Two of these hold the ends of a tile cutter's guide rails above its bed. Take the datum on the bed, midway between the rails and under the point where they enter. The rails are 15 mm in diameter, with their axes 25 mm to each side and 64 mm up, and 14 mm of each end is to be held. From below come two 5.5 mm tapping screws, 12 mm outward of the datum and 22 mm to each side, standing 17 mm out of the bed; between them the bed has a locating hole, 10.1 mm wide and 3.5 mm deep. With the cutting head close by, the rails pull up with as much as 1,050 N. The head's forked nose also strikes the inner face of one of them at the end of each stroke, about 43 mm up. At the other, the head's 10 mm scoring stem swings up to 8 mm past the inner face when the head's lever is lifted, midway between the rails and with its tip about 26 mm up. Wet site use; 60,000 a year.

Glass-filled nylon (PA6-GF30) is stiff enough for the pull, takes the knocks and does not rust. Injection moulding gives the rail sockets, screw holes and locating peg in one piece.

Two horns rise from a broad foot to the rails. They are a 2.5 mm shell with crossed ribs inside, cored along the rails' direction to keep the sections light. The wall round the sockets is still about 4.5 mm, and the ribs are about 2.8 mm thick where they meet the shell, so sink marks may show on the horns.

The sockets are blind and 15 mm deep, so the two supports trap the rails between them. Four crush ribs in each leave 14.9 mm across, and shave to fit a 15 mm rail without a precise bore. A lead-in helps the rail enter.

Under the foot, a 10 mm peg, 3 mm long, centres the support before the screws go in. They form their own threads in tapered pilot holes of 4.4 to 4.1 mm, so no inserts are needed.

CAD program (FreeCAD, mm):

```python
"""End support."""

import FreeCAD as App
import Part
from FreeCAD import Vector
from math import acos, atan2, copysign, cos, hypot, radians, sin, sqrt, tan

PLAY = 0.2  # running clearance of moulded pieces
BED = 21
DRAFT = 3
RAIL_D = 15
RAIL_Y = 25
RAIL_Z = 85
BOSS_D = 22
SOCKET_DEPTH = 15
LEAD_IN = 1
CRUSH_D, CRUSH_R = 14.9, 0.8  # four ribs in each socket grip the rail
PEG_D = 10
PEG_H = 3
RAIL_H = RAIL_Z - BED
HORN_ROWS = [(-7, 12.6, 76.4, 45, 50), (1, 12.3, 76, 44.5, 49.5), (9, 11.9, 75.5, 43, 49), (16, 11, 73.5, 38.5, 48.5),
             (21.5, 8.8, 69.5, 32, 48), (24.5, 6.2, 65, 27, 47.5), (26, 3.5, 60, 23, 47)]
FRONT_W, FRONT_ROWS = 45, [(0, -6, 10), (100, 4, 4.5)]  # height, depth in the middle and at the side
SUPPORT_WALL, SUPPORT_RIB, FOOT_H = 2.5, 2.2, 22
HORN_POCKETS = [[(16.5, FOOT_H), (36, FOOT_H), (RAIL_Y, 42)], [(38, FOOT_H + 1), (35, 60), (26.5, 44)],
                [(RAIL_Y, 46), (30, 54), (20, 54)], [(11.2, FOOT_H), (14.2, FOOT_H), (23.5, 44), (15, 60)]]
SCOOP, SCOOP_FLOOR = [(-9, FOOT_H), (9, FOOT_H), (9.5, 57), (-9.5, 57)], 23.5
SHIELD_X, SHIELD_BOW = 15, 130
SHIELDS = [(29, 33, 23, 38, 18, -1), (31, 28, 22, 33, 15, 4)]  # depth, tip y and z, crown, foot y and z
SHIELD_ROOM, SHIELD_CORE_Z = (27.5, 27, 21, 34, 14, 6), 28.8
FOOT_ROOM_W, FOOT_ROOM_FRONT, FOOT_ROOM_BACK = 37, (-2, 7.5), (27, 15)  # depth in the middle and at the side
FOOT_ROOM_R = 2
BOLT_X = 12
BOLT_Y = 22


def flare(height, angle):
    return height * tan(radians(angle))


def tangent_point(centre, radius, point, side):
    """Where a line from point touches a circle."""
    dx, dy = point[0] - centre[0], point[1] - centre[1]
    angle = atan2(dy, dx) + side * acos(radius / hypot(dx, dy))
    return centre[0] + radius * cos(angle), centre[1] + radius * sin(angle)


def facing_back(shape):
    """Turn a shape so that its x, y and z run along y, z and x."""
    return shape.rotated(Vector(0, 0, 0), Vector(1, 1, 1), 120)


def wire(curves):
    return Part.Wire([curve.toShape() for curve in curves])


def outline(corners, radii, inset):
    """A convex, counterclockwise polygon with rounded corners, moved inward by inset."""
    stops = []
    for i, radius in enumerate(radii):
        corner = Vector(*corners[i])
        before = corner - Vector(*corners[i - 1])
        after = Vector(*corners[(i + 1) % len(corners)]) - corner
        n1 = Vector(before.y, -before.x, 0).normalize()
        n2 = Vector(after.y, -after.x, 0).normalize()
        diagonal = (n1 + n2) * (1 / (1 + n1.dot(n2)))
        if radius:
            centre = corner - diagonal * radius
            stops.append([centre + n * (radius - inset) for n in (n1, (n1 + n2).normalize(), n2)])
        else:
            stops.append([corner - diagonal * inset])

    curves = []
    for stop, following in zip(stops, stops[1:] + stops[:1]):
        if len(stop) == 3:
            curves.append(Part.Arc(*stop))
        curves.append(Part.LineSegment(stop[-1], following[0]))
    return wire(curves)


def tapered(corners, radii, height, taper):
    """A rounded polygon raised along z (down if height is negative), narrowing on the way."""
    end = outline(corners, radii, flare(abs(height), taper))
    return Part.makeLoft([outline(corners, radii, 0), end.translated(Vector(0, 0, height))], True, True)


def horns(wall=0):
    """The support's two horns and saddle, domed toward the back (+x); with wall, the room inside."""
    sections = []
    for depth, radius, top, foot, saddle in HORN_ROWS[:-1] if wall else HORN_ROWS:
        x = depth - wall * max(depth, 0) / 40
        r, z = radius - wall, top - radius
        y_shoulder, z_shoulder = tangent_point((RAIL_Y, z), r, (foot - wall, 0), 1)
        right_foot, left_foot = Vector(x, foot - wall, 0), Vector(x, wall - foot, 0)
        right_shoulder, left_shoulder = Vector(x, y_shoulder, z_shoulder), Vector(x, -y_shoulder, z_shoulder)
        right_inner, left_inner = Vector(x, RAIL_Y - r, z), Vector(x, r - RAIL_Y, z)
        dip = Part.BSplineCurve()
        dip.interpolate(
            Points=[right_inner, Vector(x, 0, saddle - wall), left_inner],
            InitialTangent=Vector(0, 0, -1),
            FinalTangent=Vector(0, 0, 1),
        )
        sections.append(wire([
            Part.LineSegment(right_foot, right_shoulder),
            Part.Arc(right_shoulder, Vector(x, RAIL_Y, z + r), right_inner),
            dip,
            Part.Arc(left_inner, Vector(x, -RAIL_Y, z + r), left_shoulder),
            Part.LineSegment(left_shoulder, left_foot),
            Part.LineSegment(left_foot, right_foot),
        ]))
    return Part.makeLoft(sections, True, False, False, 8)


def shield(depth, tip_y, tip_z, crown, foot_y, foot_z):
    """A raised, bowed plate on the support's back."""
    bow = Part.makeCylinder(SHIELD_BOW, RAIL_H).rotated(Vector(0, 0, 0), Vector(0, 0, 1), 180)
    bow.translate(Vector(depth - SHIELD_BOW, 0, 0))

    length = depth - SHIELD_X + 1
    rise = crown - tip_z
    radius = (tip_y ** 2 + rise ** 2) / (2 * rise)
    top = Part.makeCone(radius, radius - flare(length, 2), length, Vector(0, crown - radius, 0))
    y, z = 2 * tip_y - foot_y, 2 * tip_z - foot_z  # the flanks run on past the crown
    flanks = tapered([(-foot_y, foot_z), (foot_y, foot_z), (y, z), (-y, z)], [0] * 4, length, 2)
    plate = facing_back(top.common(flanks)).translated(Vector(SHIELD_X, 0, 0))
    return plate.common(bow)


def support_front():
    """All that lies before the support's bowed, leaning front."""
    sections = []
    for z, middle, side in FRONT_ROWS:
        corners = [
            Vector(side, FRONT_W, z),
            Vector(side, 2 * FRONT_W, z),
            Vector(-FRONT_W, 2 * FRONT_W, z),
            Vector(-FRONT_W, -2 * FRONT_W, z),
            Vector(side, -2 * FRONT_W, z),
            Vector(side, -FRONT_W, z),
        ]
        bow = Part.Arc(corners[-1], Vector(middle, 0, z), corners[0])
        sections.append(wire([bow] + [Part.LineSegment(a, b) for a, b in zip(corners, corners[1:])]))
    return Part.makeLoft(sections, True, True)


def rail_socket():
    """A socket along x, with crush ribs and a lead-in."""
    floor = (RAIL_D + PLAY / 2) / 2
    axis = Vector(0, 0, 1)
    rib = Part.makeCylinder(CRUSH_R, SOCKET_DEPTH, Vector(CRUSH_D / 2 + CRUSH_R, 0, 0))
    ribs = [rib.rotated(Vector(0, 0, 0), axis, angle) for angle in (45, 135, 225, 315)]
    socket = Part.makeCone(floor + flare(SOCKET_DEPTH, 0.55), floor, SOCKET_DEPTH)
    socket = socket.rotated(Vector(0, 0, 0), axis, 45)  # puts the seam under a rib
    lead_in = Part.makeCone(floor + LEAD_IN / 2, floor - LEAD_IN / 2, 2 * LEAD_IN)
    return facing_back(socket.cut(ribs).fuse(lead_in))


def support_pockets():
    """Rail sockets, the scoop for the stem, and the pockets between the crossed ribs."""
    nose = FRONT_ROWS[0][1]

    length = SHIELDS[0][0] - nose
    windows = []
    for corners in HORN_POCKETS:
        opposite = [(-y, z) for y, z in reversed(corners)]
        for points in (corners, opposite):
            windows.append(tapered(points, [0.8] * len(points), length, 0.7))
    radius = RAIL_D / 2 - 0.7
    for y in (RAIL_Y, -RAIL_Y):
        windows.append(Part.makeCone(radius, radius - flare(length, 0.7), length, Vector(y, RAIL_H, 0)))
    room = horns(SUPPORT_WALL).fuse(shield(*SHIELD_ROOM))
    pockets = [facing_back(window).translated(Vector(nose, 0, 0)).common(room) for window in windows]

    scoop = tapered(SCOOP, [5, 5, 0, 0], SCOOP_FLOOR - nose, 1)
    pockets.append(facing_back(scoop).translated(Vector(nose, 0, 0)))

    core = tapered([(-8.4, -6.2), (8.4, -6.2), (8.4, 6.2), (-8.4, 6.2)], [4.4] * 4, 6, 2)
    pockets.append(facing_back(core).translated(Vector(SCOOP_FLOOR - 1.5, 0, SHIELD_CORE_Z)))

    for y in (RAIL_Y, -RAIL_Y):
        pockets.append(rail_socket().translated(Vector(0, y, RAIL_H)))
    return pockets[0].multiFuse(pockets[1:])


def foot_room_corner(middle, side, inset):
    """Start, middle and end of the rounding between a bowed wall and the side wall at +y."""
    rise = middle - side
    radius = (FOOT_ROOM_W ** 2 + rise ** 2) / (2 * rise)
    bow_centre = Vector(middle - radius, 0, 0)
    y = FOOT_ROOM_W - FOOT_ROOM_R
    x = bow_centre.x + copysign(sqrt((abs(radius) - FOOT_ROOM_R) ** 2 - y ** 2), rise)
    centre = Vector(x, y, 0)
    outward, sideways = (centre - bow_centre).normalize(), Vector(0, 1, 0)
    return [centre + n * (FOOT_ROOM_R - inset) for n in (outward, (outward + sideways).normalize(), sideways)]


def foot_room_outline(inset):
    """The outline of the room in the foot, moved inward by inset."""
    (back, back_side), (front, front_side) = FOOT_ROOM_BACK, FOOT_ROOM_FRONT
    b1 = foot_room_corner(back, back_side, inset)
    f1 = foot_room_corner(front, front_side, inset)
    b2 = [Vector(p.x, -p.y, 0) for p in b1]
    f2 = [Vector(p.x, -p.y, 0) for p in f1]
    return wire([
        Part.Arc(b2[0], Vector(back - inset, 0, 0), b1[0]),
        Part.Arc(b1[0], b1[1], b1[2]),
        Part.LineSegment(b1[2], f1[2]),
        Part.Arc(f1[2], f1[1], f1[0]),
        Part.Arc(f1[0], Vector(front + inset, 0, 0), f2[0]),
        Part.Arc(f2[0], f2[1], f2[2]),
        Part.LineSegment(f2[2], b2[2]),
        Part.Arc(b2[2], b2[1], b2[0]),
    ])


def support_hollow():
    """The room in the support's foot, round two screw bosses and the peg's post."""
    height = FOOT_H - SUPPORT_RIB
    ceiling = foot_room_outline(flare(height, 1)).translated(Vector(0, 0, height))
    room = Part.makeLoft([foot_room_outline(0), ceiling], True, True)

    narrowing = flare(FOOT_H, 0.7)
    x, y = FRONT_W / 2, SUPPORT_RIB / 2
    rib = tapered([(-x, -y), (x, -y), (x, y), (-x, y)], [0] * 4, -FOOT_H, 0.7)
    posts = []
    for y in (BOLT_Y, -BOLT_Y):
        posts.append(Part.makeCone(5.7 - narrowing, 5.7, FOOT_H, Vector(BOLT_X, y, 0)))
        posts.append(rib.translated(Vector(BOLT_X, y, FOOT_H)))
    peg_post_r = PEG_D / 2 + 0.5
    peg_post = Part.makeCone(peg_post_r - narrowing, peg_post_r, FOOT_H, Vector(BOLT_X, 0, 0))
    room = room.cut(posts).cut(peg_post)

    pilot = Part.makeCone(2.2, 2.05, FOOT_H - SUPPORT_WALL)  # pilot for an ST5.5 screw
    bores = [pilot.translated(Vector(BOLT_X, y, 0)) for y in (BOLT_Y, -BOLT_Y)]
    bores.append(Part.makeCone(2.9, 2.6, PEG_H + FOOT_H - SUPPORT_WALL, Vector(BOLT_X, 0, -PEG_H)))
    return room.multiFuse(bores)


def support_peg():
    return Part.makeCone(PEG_D / 2 - flare(PEG_H, DRAFT), PEG_D / 2, PEG_H, Vector(BOLT_X, 0, -PEG_H))


def support_back():
    body = horns()
    for sizes in SHIELDS:
        body = body.fuse(shield(*sizes))
    return body


def rail_bosses():
    boss = facing_back(Part.makeCone(BOSS_D / 2 - flare(7, 2), BOSS_D / 2, 7))
    return [boss.translated(Vector(0, y, RAIL_H)) for y in (RAIL_Y, -RAIL_Y)]


def make_support():
    body = support_back().removeSplitter().cut(support_front())
    body = body.multiFuse(rail_bosses() + [support_peg()])
    return body.cut(support_pockets()).cut(support_hollow()).removeSplitter()


result = make_support()
Part.show(result)
```
